Two of the four rotors on a 58 g quadcopter turn anticlockwise seen from above, and each needs a propeller that lifts 0.142 N in hover and 0.23 N at 11,700 rpm from at most 2 mN m; 60,000 a year. It sits on an acetal spigot 5 mm long and 3.1 mm across at the end, drafted 0.5°, with a flat 1.25 mm from the axis and a moulding vestige under 0.6 mm high on its end, 0.9 mm from the axis opposite the flat. A 1.2 x 5 mm tapping screw with a 2.3 mm head holds it, in a pilot 4.3 mm deep. Neighbouring rotor axes are 81.3 mm away; a collar of 5.8 mm bore ends 3.8 mm below the spigot's end, and under the blade tips the body rises to 2 mm below it. It will hit furniture.

Large, slow blades need least power, so the diameter is 75 mm, which leaves 6.3 mm to the next disc. Moulded PP is light and gives when it strikes something.

There are two blades. Their pitch falls from about 41° at the hub to 13° near the tip, since the tip moves faster. The chord is widest at mid-span, about 10.7 mm. Thickness falls from about 1.6 mm at the hub to 0.9 outboard. At full thrust the section 8 mm from the axis, 1.2 mm thick and thinner toward its edges, sees about 0.115 N x 18 mm / 0.9 mm³ = 2.3 MPa of bending. The pull of the spinning blade outside it is the greater load: about 0.19 g x 22 mm x (1,225 rad/s)² = 6.3 N. That gives 6.3 N / 5.6 mm² = 1.1 MPa of tension and, since the blade rises outward and the pull acts about 1.1 mm off the section's middle, up to 6.3 N x 1.1 mm / 0.9 mm³ = 7.7 MPa of bending against the thrust. Even without the thrust's relief that is about 9 MPa, and PP yields at about 30. Both edges end in a 0.45 mm land, which the mould can fill.

The hub turns inside the collar with 0.4 mm of clearance. Its socket copies the spigot with 0.03 mm of play, and the flat carries the torque. A 1.2 mm web rests on the spigot's end, with a small pocket over the vestige so that it seats flat. The screw head sits sunk in the hub and leaves 3.8 mm of thread in the spigot.

CAD program (CadQuery, mm):

```python
"""Anticlockwise propeller. It turns about z; z = 0 is the ground under the aircraft, and the spigot's end lies at z = 33.8."""

import math
import cadquery as cq

DRAFT = 0.75
SPIGOT_D = 3.1
SPIGOT_FLAT = 1.25
SPIGOT_TOP = 33.8
GEAR_GATE_Y = -0.9  # on the spigot's end, opposite the flat
PROP_D, HUB_D, HUB_BOTTOM, HUB_TOP, HUB_WEB = 75, 5.1, 28.8, 38.6, 1.2
RELIEF_D, RELIEF_TOP = 1.2, SPIGOT_TOP + 0.6  # a pocket in the web takes the vestige of the gear's gate, so that the hub seats flat
BLADE = [
    (1.0, 1.5, 35.8, -1.5, 33.2, 1.7),
    (4.5, 2.0, 35.9, -1.2, 33.1, 1.5),
    (8, 3.1, 35.9, -1.3, 32.8, 1.2),
    (12, 4.3, 35.9, -2.2, 32.5, 1.0),
    (17, 5.4, 36.1, -3.8, 32.5, 0.95),
    (22, 5.6, 36.3, -4.6, 33.0, 0.9),
    (28, 5.1, 36.7, -5.0, 33.9, 0.9),
    (33, 4.2, 37.0, -4.5, 34.9, 0.9),
    (38, 2.5, 37.3, -3.3, 36.0, 0.9),
]
BLADE_LAND, BLADE_CAMBER = 0.45, 0.04
BLADE_PROFILE = [(0.15, 0.85), (0.5, 1), (0.85, 0.85)]  # share of the chord, share of the thickness
BLADE_TIP = [(PROP_D / 2, -3.0), (PROP_D / 2 - 1.4, 2.7)]
CLEAR_D = 1.4
COUNTERBORE_D = 2.6


def peg(d, root, tip, draft=DRAFT):
    """A boss or core pin along z, d across at its tip and thicker toward its root."""
    length, start, along = abs(tip - root), cq.Vector(0, 0, root), cq.Vector(0, 0, tip - root)
    if not draft:
        return cq.Solid.makeCylinder(d / 2, length, start, along)
    return cq.Solid.makeCone(d / 2 + length * math.tan(math.radians(draft)), d / 2, length, start, along)


def spigot(play):
    """The flatted end of the rotor gear, which drives the propeller."""
    flat = SPIGOT_FLAT + play
    grow = (SPIGOT_TOP - HUB_BOTTOM) * math.tan(math.radians(0.5))
    flatted = (
        cq.Workplane("YZ")
        .polyline([(-3, HUB_BOTTOM), (flat + grow, HUB_BOTTOM), (flat, SPIGOT_TOP), (-3, SPIGOT_TOP)])
        .close()
        .extrude(3, both=True)
    )
    return flatted.intersect(cq.Workplane(obj=peg(SPIGOT_D + 2 * play, HUB_BOTTOM, SPIGOT_TOP, 0.5)))


def blade_section(r, lead_y, lead_z, trail_y, trail_z, thick):
    """A cambered plate that ends in a land at each edge."""
    lead, trail, land = cq.Vector(r, lead_y, lead_z), cq.Vector(r, trail_y, trail_z), cq.Vector(0, 0, BLADE_LAND / 2)
    up = cq.Vector(1, 0, 0).cross(lead - trail)
    over, under = (
        [
            lead + (trail - lead) * along + up * (BLADE_CAMBER * 4 * along * (1 - along)) + up.normalized() * (side * share * thick / 2)
            for along, share in BLADE_PROFILE
        ]
        for side in (1, -1)
    )
    return cq.Wire.assembleEdges([
        cq.Edge.makeSpline([lead + land, *over, trail + land]),
        cq.Edge.makeLine(trail + land, trail - land),
        cq.Edge.makeSpline([lead - land, *under, trail - land]),
        cq.Edge.makeLine(lead - land, lead + land),
    ])


def make_propeller_ccw():
    plan = (  # the raked tip
        cq.Workplane("XY", origin=(0, 0, HUB_BOTTOM))
        .polyline([(0, -9), (28, -9), *BLADE_TIP, (26, 9), (0, 9)])
        .close()
        .extrude(HUB_TOP - HUB_BOTTOM)
        .edges("|Z")
        .filter(lambda e: e.Center().x > 30)
        .fillet(1.5)
    )
    blade = cq.Workplane(obj=cq.Solid.makeLoft([blade_section(*row) for row in BLADE])).intersect(plan)

    r = HUB_D / 2
    hub = (
        cq.Workplane("XZ")
        .polyline([(0, HUB_BOTTOM), (r - 0.05, HUB_BOTTOM), (r, BLADE[0][4]), (r, BLADE[0][2]), (r - 0.15, HUB_TOP), (0, HUB_TOP)])
        .close()
        .revolve(360, (0, 0), (0, 1))
        .faces(">Z")
        .edges("%CIRCLE")
        .fillet(0.9)
    )
    return (
        hub.union(blade)
        .union(blade.rotate((0, 0, 0), (0, 0, 1), 180))
        .cut(spigot(0.03))
        .cut(cq.Workplane(obj=peg(CLEAR_D, SPIGOT_TOP - 1, HUB_TOP, 0)))
        .cut(cq.Workplane(obj=peg(COUNTERBORE_D - 0.1, HUB_TOP, SPIGOT_TOP + HUB_WEB)))
        .cut(cq.Workplane(obj=peg(RELIEF_D, SPIGOT_TOP, RELIEF_TOP)).translate((0, GEAR_GATE_Y, 0)))
    )


result = make_propeller_ccw()
```
